Three motor leads run outward along the top of a drone's arm plate, turn over its end and go back into the arm's tube. They need a cover that can come off with the leads still soldered.

Measured from the motor's axis (x outward) and the tube's axis (z up):

- The tube is 25 outside, 23 inside, and ends at x = 33.
- The plate's top is at z = 18.5 and its end at x = 29.
- The leads are 3 mm thick, side by side, 9.2 wide together. They must not bend tighter than 10 mm to their centres. The turn's centre is at x = 27.5, z = 10.2.
- An M3 screw comes up through the tube's wall at x = 23 and ends at z = -9. It may lock the cover.
- A drum of radius 23.5 spins from z = 30 upward.
- The cover meets stones, dust and knocks, at -10 to 40 °C.

8,000 a year.

Knocks and a push-in fit both suit TPU, moulded in one piece. A spigot 20 long guides the cap. It is 22.9 across at the tube's end, 0.1 less than the bore, and tapers inward. The screw at x = 23 enters a 3.5 hole in it, so no other fixing is needed.

The outside of the lead's turn reaches 27.5 + 10 + 1.5 = 39. The end wall's inner face is at 39.2 and the wall is 1.8 thick, which puts the cap's end at x = 41. A way 10 wide runs through spigot and cap, open toward the motor, so the cap slides off outward and leaves the leads in place.

A hood reaches back to x = 22 over the plate. Its top at z = 24.8 stays 5 below the drum. The skirt overlaps the tube by 3.5. Pockets beside the leads keep the walls there at 2.2 to 2.7. The roof over the leads is still 4.3 thick, and the ring beyond the tube's end 4.2. Both cool last and may sink on the outside, where no fit depends on them.

The model, in CadQuery:

```python
"""End cap. Covers the phase leads where they turn over the plate's end into the tube, and comes off without them.
A spigot guides it in the tube, and the M3 screw at x = 23 locks the spigot."""

import math
import cadquery as cq

SIDES = (1, -1)
M3_CLEAR = 3.2
LEAD_IN = 0.3
DRAFT, SEAT_DRAFT = 1, 0.7
MOTOR_RADIUS = 335
PLATE = 3
PAD_HIGH = 6
CLAMP_HIGH = 31
CLAMP_PITCH = 46
LOWER_Z = PAD_HIGH
FLOOR_Z = LOWER_Z + PLATE
TUBE_Z = FLOOR_Z + CLAMP_HIGH / 2
UPPER_Z = FLOOR_Z + CLAMP_HIGH
ROOF_Z = UPPER_Z + PLATE
TUBE_D, TUBE_FROM, TUBE_LONG = 25, 118, 250
TUBE_WALL = 1
CAP_FROM, CAP_TO, CAP_WIDE, CAP_TOP, CAP_CHAMFER, CAP_PLAY = 29.5, 41, 28.4, 27, 3, 0.4
SPIGOT_LONG, SPIGOT_PLAY, SPIGOT_WALL, CAP_WALL = 20, 0.1, 1.6, 1.8
CAP_POCKET = [(7.5, 12.4), (12, 8.6), (12, 22.6), (10, 24.8), (7.5, 24.8)]
HOOD_FROM, HOOD_WIDE, HOOD_HIGH = 22, 15, 6
PHASE_WAY = 10


def rise(run, angle=DRAFT):
    return run * math.tan(math.radians(angle))


KEY_HOLES = [(s * CLAMP_PITCH / 2, 0) for s in SIDES]


def core_pin(d, long, start, way, angle=DRAFT):
    """A moulded hole that is d across at its start and widens along its way."""
    return cq.Workplane(
        obj=cq.Solid.makeCone(d / 2, d / 2 + rise(long, angle), long, cq.Vector(*start), cq.Vector(*way))
    )


def revolved(profile):
    """A round part along x, from (radius, x) points."""
    return (
        cq.Workplane("XZ")
        .polyline(profile)
        .close()
        .revolve(360, (0, 0, 0), (0, 1, 0))
        .rotate((0, 0, 0), (0, 1, 0), 90)
    )


roof, spigot, socket = ROOF_Z - TUBE_Z + 0.3, (TUBE_D - SPIGOT_PLAY) / 2 - TUBE_WALL, TUBE_FROM + TUBE_LONG - MOTOR_RADIUS
nose, floor, skirt = socket - SPIGOT_LONG, CAP_TO - CAP_WALL, (TUBE_D + CAP_PLAY) / 2
tip = spigot - rise(SPIGOT_LONG, SEAT_DRAFT)
half = CAP_WIDE / 2

cap = (
    cq.Workplane("YZ", origin=(CAP_FROM, 0, 0))
    .moveTo(-half, 0)
    .threePointArc((0, -half), (half, 0))
    .lineTo(half, CAP_TOP - CAP_CHAMFER)
    .lineTo(half - CAP_CHAMFER, CAP_TOP)
    .lineTo(-half + CAP_CHAMFER, CAP_TOP)
    .lineTo(-half, CAP_TOP - CAP_CHAMFER)
    .close()
    .extrude(CAP_TO - CAP_FROM, taper=DRAFT)
    .faces(">X")
    .edges()
    .chamfer(0.6)
)

hood = (
    cq.Workplane("YZ", origin=(CAP_FROM, 0, roof + HOOD_HIGH / 2))
    .placeSketch(cq.Sketch().rect(HOOD_WIDE, HOOD_HIGH).vertices(">Y").fillet(2))
    .extrude(HOOD_FROM - CAP_FROM, taper=DRAFT)
)
cap = cap.union(hood)

cap = cap.cut(revolved([(0, CAP_FROM), (skirt + LEAD_IN, CAP_FROM), (skirt, socket), (0, socket)]))
cap = cap.union(
    revolved([(0, nose), (tip - LEAD_IN, nose), (tip, nose + 2 * LEAD_IN), (spigot, socket), (0, socket)])
)  # the spigot
cap = cap.cut(core_pin(2 * (spigot - SPIGOT_WALL), floor - nose, (floor, 0, 0), (-1, 0, 0), SEAT_DRAFT))

# the leads' way
way_high = roof + HOOD_HIGH - CAP_WALL
way = (
    cq.Workplane("YZ", origin=(nose, 0, way_high / 2))
    .placeSketch(cq.Sketch().rect(PHASE_WAY + 2 * rise(floor - nose), way_high).vertices().fillet(1))
    .extrude(floor - nose, taper=DRAFT)
)
cap = cap.cut(way)

pocket = (
    cq.Workplane("YZ", origin=(CAP_FROM, 0, 0))
    .placeSketch(cq.Sketch().polygon(CAP_POCKET + CAP_POCKET[:1]).vertices().fillet(0.8))
    .extrude(floor - CAP_FROM, taper=DRAFT)
)
cap = cap.cut(pocket).cut(pocket.mirror("XZ"))

cap = cap.cut(core_pin(M3_CLEAR, TUBE_D, (*KEY_HOLES[0], 0), (0, 0, -1), SEAT_DRAFT))

result = cap
```
